- Two of these hold a 38 kg battery down in a tracked carrier, also when it lies upside down.
- Datum: the tops of two cross tubes, and the battery's middle.
- Battery: 500 long between the tubes; its top is 82 above them. It must lift straight out once the straps are off.
- Foam pads on top of it, 30 wide and 60 long, centred 210 either side of the middle; 6 thick, to be squeezed to 4.
- M8 studs stand up from the tubes, 273 either side of the middle. The tubes are 30 wide. A bulkhead stands against each tube's outer side, 288 from the middle, and rises 110 above the tubes.
- The deck's underside is 115 above the tubes.
- Load: half the battery's weight, 186 N, upward through the pads.
- Dry bay with some damp. 60 a year.

Upside down, each pad pushes with 93 N, 44 mm from the strap's leg. That bends the strap with 4.1 N m. A section of 30 × 2 mm has a modulus of 20 mm³, so the stress is 205 MPa. S235 would be close to its limit; S355 has room.

The strap is a laser-cut strip with four square bends, zinc plated. Its underside stands 86 mm above the tubes, which is the battery's top plus 4 mm, so the foam is squeezed by the right amount when the feet are down on the tubes. The legs are 506 mm apart inside and clear the battery by 3 mm at each end.

Each foot ends 287 mm from the middle, just inside the tube's outer edge, and has a 9 mm hole for its stud. The nut sits on the flat, clear of the bend, and can be reached from above.

The part in CadQuery (millimetres):

```python
"""Battery strap."""

import cadquery as cq

CLEAR = {2: 2.4, 3: 3.4, 4: 4.5, 5: 5.5, 6: 6.6, 8: 9, 10: 11, 12: 13}
BELLY_Z = 100
BELLY_T = 3
FLOOR_Z = BELLY_Z + BELLY_T
TUBE_H = 50
TUBE_YS, TUBE_Z = (-376, 170), 196
BATTERY = (270, 500, 195)
TRAY_T = 2
BATTERY_PAD_T = 3
BATTERY_Z = FLOOR_Z + TRAY_T + BATTERY_PAD_T
STRAP_W, STRAP_T, STRAP_FOOT = 30, 2, 34
STRAP_GAP = 4
TUBE_TOP = TUBE_Z + TUBE_H / 2
SLIDE_HALF = (TUBE_YS[1] - TUBE_YS[0]) / 2
STRAP_RISE = BATTERY_Z + BATTERY[2] + STRAP_GAP - TUBE_TOP

LEG_Y = BATTERY[1] / 2 + 3  # inner face of each leg
END_Y = LEG_Y + STRAP_FOOT

# One face of the bent sheet, then the other face on the way back
STRAP_LINE = [
    (-END_Y, 0),
    (-LEG_Y, 0),
    (-LEG_Y, STRAP_RISE),
    (LEG_Y, STRAP_RISE),
    (LEG_Y, 0),
    (END_Y, 0),
    (END_Y, STRAP_T),
    (LEG_Y + STRAP_T, STRAP_T),
    (LEG_Y + STRAP_T, STRAP_RISE + STRAP_T),
    (-LEG_Y - STRAP_T, STRAP_RISE + STRAP_T),
    (-LEG_Y - STRAP_T, STRAP_T),
    (-END_Y, STRAP_T),
]


def at_bend(edge):
    """True for the edges at the legs, False for those at the ends of the feet."""
    return abs(edge.Center().y) < LEG_Y + STRAP_FOOT / 2


strap = cq.Workplane("YZ").polyline(STRAP_LINE).close().extrude(STRAP_W / 2, both=True)

# Inside of the bends, then the outside
strap = strap.edges("|X").edges("not (<Z or >Z)").filter(at_bend).fillet(STRAP_T)
strap = strap.edges("|X").edges("<Z or >Z").filter(at_bend).fillet(2 * STRAP_T)

strap = (
    strap.faces("<Z")
    .workplane(origin=(0, 0, 0))
    .pushPoints([(0, -SLIDE_HALF), (0, SLIDE_HALF)])
    .hole(CLEAR[8])
)

result = strap
```
